- Job: hold the encoder lead of a servo motor where it rises from the rear cover, and press down the rubber seal beneath.
- Datum: centre of the lead's hole on the cover's outer face; x rearward, y across, z up.
- M2 threads in the cover at (-4.9, 7) and (4.9, -7), about 4.5 long. They go right through its wall, so the screws carry a sealing thread lock against splash.
- Lead: 5.5 diameter, straight up along z. A crimped hexagon sleeve on it, 7.3 over flats and 4 long, rests on the seal.
- Seal: 15 by 19.5, 1.25 thick free and to be held at 1.0. It is cut away at the two screw corners, about 4.8 by 5 each.
- Pull of 50 N along the lead, and twist.
- Warm to about 100 °C, splash.
- At most 20 above the cover; 7.5 is free behind the datum before the cover's end.
- 100,000 a year.

A pull on the lead must end in the two screws and not in the seal. The crimped sleeve therefore sits in a hexagonal pocket, 7.6 over flats and 4 mm deep, under a roof 2.7 mm thick. The roof stops the pull, the flats stop the twist, and the lead leaves through a 5.8 mm hole.

The foot covers the seal at 15 by 19.5 mm, and the body is 6.7 mm high. The screws take opposite corners, with their heads sunk 2 mm. Under those corners, stops 1 mm high stand on the cover, so the screws clamp plastic to metal and the seal keeps its 20% squeeze.

PBT-GF30 V0 still has about half of its stiffness at 100 °C, which is enough for a pull of 50 N. Slots and small round pockets beside the hexagon keep the walls even, so the top doesn't sink. Every feature opens up or down, so a plain two-part mould parted at the foot is enough.

CAD program (CadQuery, mm):

```python
"""Encoder outlet. Its z = 0 is the underside of the foot, 1 mm above the datum on the cover."""

import math
import cadquery as cq

CLEAR = {2: 2.4, 3: 3.4}
POWER_WALL = 2
LEAD_PLAY = 0.15
GASKET_SQUEEZED = 1
FERRULE_LONG = 4
FERRULE_PLAY = 0.1
SIGNAL_FOOT = (15, 19.5)
SIGNAL_HIGH = 6.7
SIGNAL_DRAFT = 3
SIGNAL_CORNER = 2
SIGNAL_NOTCH = (4.8, 2)  # width, depth
SIGNAL_SCREW = (4.9, 7)
SIGNAL_CABLE = 5.5
SIGNAL_FERRULE = (7.3, 4.8)  # over the flats, bore
SIGNAL_SCREWS = [(-SIGNAL_SCREW[0], SIGNAL_SCREW[1]), (SIGNAL_SCREW[0], -SIGNAL_SCREW[1])]


def signal_room():
    """The encoder outlet's hexagon, which holds the ferrule against pull and twist, and pockets that keep its walls even."""
    flats = SIGNAL_FERRULE[0] + 3 * FERRULE_PLAY
    hexagon = (
        cq.Workplane("XY")
        .polygon(6, flats / math.cos(math.pi / 6))
        .extrude(FERRULE_LONG, taper=1)
    )
    pockets = (
        cq.Workplane("XY")
        .pushPoints([(-0.4 * x, y) for x, y in SIGNAL_SCREWS])
        .slot2D(7, 2.2)
        .rarray(2 * SIGNAL_SCREW[0] + 0.4, SIGNAL_SCREW[1] - 1.4, 2, 2)
        .circle(0.9)
        .extrude(SIGNAL_HIGH - POWER_WALL, taper=1.5)
        .edges(">Z")
        .fillet(0.5)
    )
    return hexagon.union(pockets)


def signal_corners():
    """The two corners of the encoder outlet that take its screws."""
    wide = SIGNAL_NOTCH[0]
    return (
        cq.Sketch()
        .push([(x + math.copysign(wide / 2, x), y + math.copysign(wide / 2, y)) for x, y in SIGNAL_SCREWS])
        .rect(2 * wide - 0.4, 2 * wide - 0.4)
        .reset()
        .vertices()
        .fillet(wide / 2 - 0.2)
        .reset()
    )


foot = cq.Sketch().rect(*SIGNAL_FOOT).vertices().fillet(SIGNAL_CORNER).reset()

outlet = (
    cq.Workplane("XY")
    .placeSketch(foot)
    .extrude(SIGNAL_HIGH, taper=SIGNAL_DRAFT)
    .faces(">Z")
    .edges()
    .fillet(1)
)

notches = (
    cq.Workplane("XY", origin=(0, 0, SIGNAL_HIGH - SIGNAL_NOTCH[1]))
    .placeSketch(signal_corners())
    .extrude(SIGNAL_NOTCH[1] + 1, taper=-3)
)

# stops that stand on the cover and set the seal's squeeze
stops = (
    cq.Workplane("XY")
    .placeSketch(foot.copy().reset().face(signal_corners(), mode="i"))
    .extrude(-GASKET_SQUEEZED, taper=SIGNAL_DRAFT)
)

holes = (
    cq.Workplane("XY")
    .circle(SIGNAL_CABLE / 2 + LEAD_PLAY)
    .pushPoints(SIGNAL_SCREWS)
    .circle(CLEAR[2] / 2)
    .extrude(SIGNAL_HIGH + 1, both=True)
)

result = outlet.cut(notches).union(stops).cut(signal_room()).cut(holes)
```
